A hydraulic cylinder turns a heavy door frame on its rail carriage. It is anchored to a stud on top of a post, and two of these upright plates form the post's front and rear walls.

Datum: the stud's axis at the carriage's top face, x across the rails.
- Each plate stands square to the cylinder, its inner face 80 mm from the axis, against a 20 mm web between the two.
- Below: a 20 mm top plate from x = -170 to 230, on 12 mm webs at x = -140 to -128 and 188 to 200.
- Above: the stud's plate, underside 360 mm up, from x = -120 to 135.
- The front plate also meets a gusset at x = 60 to 80.
- The cylinder pushes with 126 kN (100 mm bore, 160 bar), level, 455 mm up.
- All neighbours are S355, indoors.
- Two a year.

The push of 126 kN acts 455 mm above the carriage, so the foot of the post must hold 126 x 0.455 = 57 kN m. The two plates take this as a pair, one pulled and one pressed, 180 mm apart between their middles: 57 / 0.18 = 318 kN each. On a foot of 340 x 20 mm that is 47 MPa on average. But the top plate is soft between its webs, so the force gathers at them. The outer web lies nearer to the axis and takes 318 x 194 / 328 = 188 kN, over some 47 mm of the foot (on a box girder 2.5 times the top plate's 20 mm, less the gap of 3 mm): 200 MPa. S355 yields at 345 MPa in this thickness, which leaves a reserve for the welds. At that end the fillets need a throat of 10 mm on both faces, which brings them to 200 MPa as well.

The foot runs from x = -125 to 215. It crosses the carriage's inner web and ends 3 mm short of the outer one, so most of the pull goes into the webs and little of it bends the top plate between them.

At the top the moment is only 126 x 0.095 = 12 kN m, so the plate narrows to 240 mm. It ends 10 and 5 mm inside the stud's plate, which leaves a ledge for the fillets.

The shape is flat and has no holes. It is laser-cut, welded in and painted with the carriage.

CAD program (OpenSCAD, mm):

```openscad
// Slew post cheek, drawn lying flat: x as in the brief, y up from the carriage's top face, z through the thickness.

$fn = 96;

PLATE_T = 20;
LOWER_Z = [165, 635];
SLEW_POST_Z = 1025;
POST_TOP_T = 30;

SLEW_POST_H = SLEW_POST_Z - POST_TOP_T - LOWER_Z[1];

module slew_post_cheek() {
    linear_extrude(height = PLATE_T)
        polygon([
            [-125, 0],
            [215, 0],
            [215, 130],
            [130, SLEW_POST_H],
            [-110, SLEW_POST_H]
        ]);
}

slew_post_cheek();
```
